- Job: close the service opening at the back of a robot's elbow, where the forearm's leads unplug.
- The housing's flat face leans 28 degrees from upright, its top toward the forearm. Measured on it from the foot of the perpendicular from the elbow axis, the opening is 77 wide and runs from 59 to 189 up.
- Four M4 threads at ±44, at heights of 75 and 145.
- The housing has a step at height 50, and its rounded skin runs out into the face at about 210. The cover completes that skin, up to 108 wide and about 30 proud.
- Loops of lead stand about 17 out of the opening.
- Sealant goes on the face; dust and oil mist outside.
- It comes off for service and carries only knocks.
- Yearly need: 200.

The outside has to continue a doubly curved housing, which rules out bent sheet. At 200 a year a moulding or die-casting tool is hard to justify, so I sand cast it in A356, like a shallow dish with its face up in the mould.

The wall is 4 mm under the skin, which leaves room for the loops of lead. The hollow is 75 wide with 3 degrees of draft, so the sand leaves cleanly. The rim that remains for the sealant is wide at the sides and about 6 mm at the foot. The lower edge stops 0.8 short of the housing's step to allow for casting scatter.

Only the face is milled flat, with 2 mm of stock. Each screw drops into a 9 mm well and bears 4 mm above the face, so short M4 screws do and no head stands out of the curve. Tumbling then breaks the edges.

The model, in build123d:

```python
"""Elbow cover."""

import functools
import math
from bisect import bisect
from itertools import accumulate
from typing import NamedTuple
from build123d import *

PITCH = {3: 0.5, 4: 0.7, 5: 0.8, 6: 1, 8: 1.25, 10: 1.5, 12: 1.75}  # ISO coarse threads
CLEARANCE = {3: 3.4, 4: 4.5, 5: 5.5, 6: 6.6, 8: 9, 10: 11, 12: 13.5, 16: 18}  # ISO 273 medium
DRAFT = 1.5  # of the sand castings
STOCK = 2  # left on cast faces that are machined
LEAD_IN = 0.5  # chamfer at the mouth of a seat


def polar(r, degrees):
    return r * math.cos(math.radians(degrees)), r * math.sin(math.radians(degrees))


def facing(way, x=0, y=0, z=0):
    """The plane through a point that looks along a named axis."""
    normal, across = {"+Z": ((0, 0, 1), (1, 0, 0)), "-Z": ((0, 0, -1), (1, 0, 0)), "+Y": ((0, 1, 0), (1, 0, 0)),
                      "-Y": ((0, -1, 0), (1, 0, 0)), "+X": ((1, 0, 0), (0, 1, 0)), "-X": ((-1, 0, 0), (0, -1, 0))}[way]
    return Plane((x, y, z), x_dir=across, z_dir=normal)


class Holes(NamedTuple):
    """Like holes that go into a face. kind: drilled, through, reamed, tapped, tapped through, recess or seat (a fit, with a lead-in)."""
    face: Plane
    at: list
    d: float
    depth: float
    kind: str = "through"
    fine: float = 0  # pitch, where it isn't coarse
    run_out: float = 3  # of the tap drill past a blind thread, in pitches

    @property
    def pitch(self):
        return self.fine or PITCH[self.d]

    @property
    def drilled(self):
        """Depth of the tap drill."""
        return self.depth + (self.run_out * self.pitch if self.kind == "tapped" else 0)

    def places(self, lift=0):
        """Where the screws of these holes bear, so far above the face."""
        return [self.face.location * Pos(x, y, lift) for x, y in self.at]


def recess(face, d, depth, at=(0, 0)):
    return Holes(face, [at], d, depth, "recess")


def spun(outline, plane=Plane.XY):
    """A closed outline of (radius, height) revolved about the plane's normal."""
    return Solid.revolve(Face(Wire.make_polygon([plane.from_local_coords((r, 0, z)) for r, z in outline])), 360, Axis(plane.origin, plane.z_dir))


def sink(*groups):
    """Cuts holes into the part that is being built."""
    cuts = []
    for holes in groups:
        r, deep = holes.d / 2, holes.depth
        wall = [(r + LEAD_IN, 0), (r, -LEAD_IN), (r, -deep)] if holes.kind == "seat" else [(r, 0), (r, -deep)]
        if holes.kind == "tapped":
            wall += [(r - holes.pitch / 2, -deep), (r - holes.pitch / 2, -holes.drilled)]
        hole = spun([(0, 0), *wall, (0, wall[-1][1])])
        cuts += [hole.moved(place) for place in holes.places()]
    add(cuts, mode=Mode.SUBTRACT)


def drafted(outline, plane, below, above, draft=DRAFT):
    """A flat outline drawn out to both sides of its parting plane, narrowing away from it."""
    face = plane.from_local_coords(outline.face())
    halves = [Solid.extrude_taper(face if face.normal_at().dot(plane.z_dir) * h > 0 else -face, plane.z_dir * h, draft) for h in (-below, above) if h]
    return halves[0].fuse(*halves[1:]).solid() if halves[1:] else halves[0]


def shape(*points, rounded=0):
    """A flat polygon, with its corners rounded."""
    with BuildSketch() as flat:
        Polygon(*points, align=None)
        if rounded:
            fillet(flat.vertices(), rounded)
    return flat.sketch


def panel(x0, x1, y0, y1, rounded=0):
    return shape((x0, y0), (x1, y0), (x1, y1), (x0, y1), rounded=rounded)


def section(a, b, below, above, fullness):
    """A closed curve through a and b, which lie in the parting plane. Fullness: 2 is an ellipse, 6 nearly square."""
    middle, across, edges = (a + b) / 2, (b - a).normalized(), []
    half = (b - a).length / 2
    for high in (above, -below):
        lean = min(math.tan(math.radians(DRAFT + 0.5)) * abs(high), 0.6 * half)
        turns = [k * math.pi / 200 for k in range(201)]
        rise = [math.sin(t) ** (2 / fullness) if 0 < k < 200 else 0 for k, t in enumerate(turns)]
        fine = [((half - lean * r) * math.copysign(abs(math.cos(t)) ** (2 / fullness), math.cos(t)), high * r) for t, r in zip(turns, rise)]
        run = [0, *accumulate(math.dist(p, q) for p, q in zip(fine, fine[1:]))]
        spots = [(i := bisect(run, s := run[-1] * k / 12) - 1, (s - run[i]) / (run[i + 1] - run[i])) for k in range(1, 12)]
        points = [fine[0], *([p + (q - p) * t for p, q in zip(fine[i], fine[i + 1])] for i, t in spots), fine[-1]]
        ways = [(across * -lean + Vector(0, 0, way * high)).normalized() * (run[-1] / 12) for way in (1, -1)]
        edges.append(Edge.make_spline([middle + across * u + Vector(0, 0, v) for u, v in points], ways, parameters=list(range(13)), scale=False))
    return Wire(edges)


def evenly(rows, count):
    """Rows at even steps, on curves through the given ones that never overshoot them."""
    steps = [max(math.dist(a[:2], b[:2]), math.dist(a[2:4], b[2:4])) for a, b in zip(rows, rows[1:])]
    rates = [[(v - u) / h for u, v in zip(a, b)] for a, b, h in zip(rows, rows[1:], steps)]
    slopes = [rates[0], *([2 * p * q / (p + q) if p * q > 0 else 0 for p, q in zip(a, b)] for a, b in zip(rates, rates[1:])), rates[-1]]
    out = []
    for i in range(count):
        s, k = i * sum(steps) / (count - 1), 0
        while k < len(steps) - 1 and s > steps[k]:
            s, k = s - steps[k], k + 1
        t, h = s / steps[k], steps[k]
        out.append([(1 + 2 * t) * (1 - t) ** 2 * a + t * (1 - t) ** 2 * h * p + t * t * (3 - 2 * t) * b + t * t * (t - 1) * h * q
                    for a, b, p, q in zip(rows[k], rows[k + 1], slopes[k], slopes[k + 1])])
    return out


def flowing(rows, parting, count=18, wall=0):
    """A smooth body through rows of (x, y, x, y, below, above, fullness): two points in the parting plane, and the heights on its two sides. With wall, the room inside."""
    wires = []
    for ax, ay, bx, by, below, above, fullness in evenly(rows, count):
        a, b = Vector(ax, ay), Vector(bx, by)
        inward = (b - a).normalized() * wall
        wires.append(parting.from_local_coords(section(a + inward, b - inward, below - wall, above - wall, fullness)))
    return Solid.make_loft(wires)


SIDE = facing("-Y")  # parting plane of the elbow housing: x to the right and z up, from the elbow axis
ELBOW_ROWS = [  # throat x, z; back x, z; half width; fullness
    (-148, 111, -148, 229, 59, 2), (-130, 109.5, -122, 230, 59, 2.1), (-113, 104, -85, 231, 58.5, 2.3), (-99, 94, -40, 224, 58, 2.7), (-90, 82, 4, 197, 58, 3),
    (-80, 66, 39, 152, 58, 3.2), (-78, 47, 63, 99, 57, 3.5), (-85, 25, 80, 48, 57, 4.2), (-88, 0, 88, 0, 57, 5), (-83, -29, 83, -29, 57, 5), (-69, -55, 69, -55, 56, 5),
    (-48, -74, 48, -74, 51, 4.5), (-26, -84.5, 26, -84.5, 42, 4), (-10, -88, 10, -88, 28, 3)]
LID_TILT, LID_AT, LID_STEP, LID_HALF, LID_WAY = 28, 76, 50, 38.5, (59, 189)  # the rear cover's face: its slope, place, lower end and opening
LID_PLANE = Plane((polar(LID_AT, LID_TILT)[0], 0, polar(LID_AT, LID_TILT)[1]), x_dir=(0, 1, 0), z_dir=(polar(1, LID_TILT)[0], 0, polar(1, LID_TILT)[1]))
LID_THREADS = Holes(LID_PLANE, [(44, 75), (44, 145), (-44, 145), (-44, 75)], 4, 9, "tapped")


@functools.cache
def elbow_skin(wall=0):
    rows = [(*row[:5], *row[4:]) for row in ELBOW_ROWS]
    return flowing(rows[:8] if wall else rows, SIDE, 16 if wall else 30, wall)


LID_SEAT, LID_WALL = 4, 4  # the cover's screws bear so far above its face
LID_HOLLOW = panel(1 - LID_HALF, LID_HALF - 1, LID_WAY[0] - 2, LID_WAY[1] + 10, 20)
LID_HOLES = Holes(facing("+Z", z=LID_SEAT), LID_THREADS.at, CLEARANCE[4], LID_SEAT)
LID_WELLS = Holes(facing("+Z", z=24), LID_THREADS.at, 9, 24 - LID_SEAT, "recess")


@functools.cache
def lid_body():
    """The elbow's rear cover as cast, before it is cored: the back of the elbow's skin, lying on its face."""
    with BuildPart() as lid:
        add(LID_PLANE.to_local_coords(elbow_skin()))
        add(drafted(panel(-70, 70, LID_STEP + 0.8, 260), Plane.XY.offset(-STOCK), 0, 50), mode=Mode.INTERSECT)
    return lid.part


@functools.cache
def lid_room():
    with BuildPart() as room:
        add(LID_PLANE.to_local_coords(elbow_skin(LID_WALL)))
        add(drafted(LID_HOLLOW, Plane.XY.offset(-STOCK - 1), 0, 40, 3), mode=Mode.INTERSECT)
    return room.part


with BuildPart() as lid:
    add(lid_body())
    add(lid_room(), mode=Mode.SUBTRACT)
    sink(recess(facing("-Z", 0, 130, -STOCK), 260, STOCK), LID_WELLS, LID_HOLES)

result = lid.part
```
